The ceramic housing of a power device needs a metal edge by which it can be welded to the base. Heights are from the weld face on the base.

- Ceramic: alumina, ground to 29.9 mm diameter from 6.9 to 9.9 mm, where a shoulder of 30.5 mm diameter begins. The joint must be gas-tight.
- Base side: a thin Kovar ring 40 mm across, flat from 37.5 mm outward, laser welded after assembly.
- A steel tube of 26 mm diameter stands inside, over the full height.
- The ceramic moves about 0.03 mm up and down against the base at each heating, several times an hour for ten years. The piece should yield to this without straining the joint.
- -60 to 125 °C, damp air outside.
- Yearly need: 30,000.

A metal brazed round alumina has to shrink with it, or the joint cracks on cooling. Kovar stays close enough, and it welds to the Kovar ring below. I draw the skirt from 0.35 mm strip and plate it for the braze.

The band's bore is 30 mm, a braze gap of 0.05 mm a side on the ceramic. It is 9.9 mm high, so it laps the ground length by 3 mm and stops against the shoulder, which sets its height without a fixture. It also clears the steel tube by 2 mm a side.

At the bottom it turns out into a flange of 39 mm, which leaves 0.5 mm of the ring showing for the laser. The turn has an inner radius of two thicknesses, so the strip draws without splitting. The thin flange bends with the ring as the ceramic moves.

CAD program (CadQuery, mm):

```python
"""Skirt."""

import cadquery as cq

LAND_Z = 10.4
BRAZE_PLAY = 0.1
WELD_RING_T = 0.4
DISH_H = 0.3
FLANGE_D = 39
RETAINER_Z = LAND_Z + WELD_RING_T
FLANGE_Z = RETAINER_Z + DISH_H
SKIRT_T, SKIRT_TOP_Z = 0.35, 21
BAND_D = 29.9
bore = BAND_D + BRAZE_PLAY
t = SKIRT_T
flange_d = FLANGE_D
height = SKIRT_TOP_Z - FLANGE_Z

r = bore / 2
result = (
    cq.Workplane("XZ")
    .moveTo(r + 3 * t, 0)
    .lineTo(flange_d / 2, 0)
    .lineTo(flange_d / 2, t)
    .lineTo(r + 3 * t, t)
    .tangentArcPoint((r + t, 3 * t), relative=False)
    .lineTo(r + t, height)
    .lineTo(r, height)
    .lineTo(r, 3 * t)
    .tangentArcPoint((r + 3 * t, 0), relative=False)
    .close()
    .revolve(360, (0, 0, 0), (0, 1, 0))
)
```
